The lid of a sweeper's electronics box is held by six star knobs, three along each long side. Each knob needs an anchor inside the box.

Measure from the wall's inner face and the lid's underside. The knob's axis is 16.5 mm in from the wall. Its thread is in a press-in M6 standoff, 10 mm long, which needs an 8.7 mm hole; its top carries the lid's underside, and its foot is level with the anchor's underside. The wall is 1.5 mm aluminium sheet, welded construction, and its edge ends 3.4 mm below the lid.

The squeezed gasket pushes the lid up with about 75 N per knob. Electronic units are lowered in past the anchors, so keep them short and without sharp corners. At 200 machines we use 1,200 a year.

The anchor is a small bracket standing out from the wall, so its root bends: 75 N × 16.5 mm = 1.24 N m. A plate 20 mm wide and 3 mm thick has a modulus of 30 mm³ and sees 41 MPa there. In the wall's 1.5 mm sheet it would be 165 MPa, too much beside a weld, where the metal is soft.

The wall behind the root has to take the same moment. The wall's free edge is only 3.6 mm above the plate, so most of the moment goes down through the 1.5 mm sheet: from a plate welded on by its edge alone, up to 165 MPa over the lug's 20 mm, where soft 5052 yields at about 90 MPa. So the plate has a leg, bent down 40 mm along the wall and welded along both sides and the foot. Spreading at 45°, the moment then reaches about 100 mm of wall, which sees 33 MPa; even half that width would see only 66 MPa. The leg lies under the plate, so the units have as much room to pass as without it.

It is 5052, like an aluminium sheet box needs for welding, laser-cut and bent, with an inner radius of 3 mm, to a plate of 26 × 20 mm and its leg. The 8.7 mm hole for the standoff is finished in a jig after bending, because the press fit depends on it. The plate runs 9.5 mm past the knob's axis, which leaves 5 mm of metal round the hole. The two free corners are rounded to 6 mm, so leads and hands don't catch.

The leg's back lies flat on the wall for welding. The lug is coated together with the box.

The model, in build123d:

```python
"""Box lug. The origin is on the knob's axis at the plate's underside, 10 mm below the lid's underside; z points up, and the wall's inner face is at x = 16.5."""

from math import radians, sin, tan
from build123d import *

CLINCH = {4: 5.4, 5: 6.4, 6: 8.7}  # holes for self-clinching nuts and standoffs
PLATE = 3
LINER = 1.5
BOX = (392, 540, 155)
BOX_LUG = (26, 20)
LUG_LEG = 40  # down the wall, to spread the knob's moment
LID_KNOB_X = 178
CUT = Mode.SUBTRACT


def outline(corners, mode=Mode.ADD):
    """A polygon in the open sketch; a corner (x, y, radius) is rounded."""
    points, arcs = [Vector(c[0], c[1]) for c in corners], []
    for k, corner in enumerate(corners):
        p, r = points[k], corner[2] if len(corner) > 2 else 0
        a, b = (points[k - 1] - p).normalized(), (points[(k + 1) % len(points)] - p).normalized()
        half = radians(a.get_angle(b)) / 2
        arcs.append((p + a * (r / tan(half)), p + (a + b).normalized() * (r / sin(half) - r), p + b * (r / tan(half))) if r else (p, None, p))
    edges = [Edge.make_three_point_arc(*arc) for arc in arcs if arc[1] is not None]
    edges += [Edge.make_line(arcs[k - 1][2], arc[0]) for k, arc in enumerate(arcs) if (arcs[k - 1][2] - arc[0]).length > 1e-4]
    add(Face(Wire(edges)), mode=mode)


def holes(points, diameter):
    with Locations(*points):
        Circle(diameter / 2, mode=CUT)


with BuildPart() as part:
    root, half = BOX[0] / 2 - LINER - LID_KNOB_X, BOX_LUG[1] / 2
    bend = root - 2 * PLATE  # here the flat plate ends
    with BuildSketch():
        outline([(bend, -half), (bend, half), (root - BOX_LUG[0], half, 6), (root - BOX_LUG[0], -half, 6)])
        holes([(0, 0)], CLINCH[6])
    extrude(amount=PLATE)
    with BuildSketch(Plane.XZ):  # the bend and the leg
        outline([(bend, 0), (bend, PLATE), (root, PLATE, 2 * PLATE), (root, -LUG_LEG), (root - PLATE, -LUG_LEG), (root - PLATE, 0, PLATE)])
    extrude(amount=half, both=True)

result = part.part
```
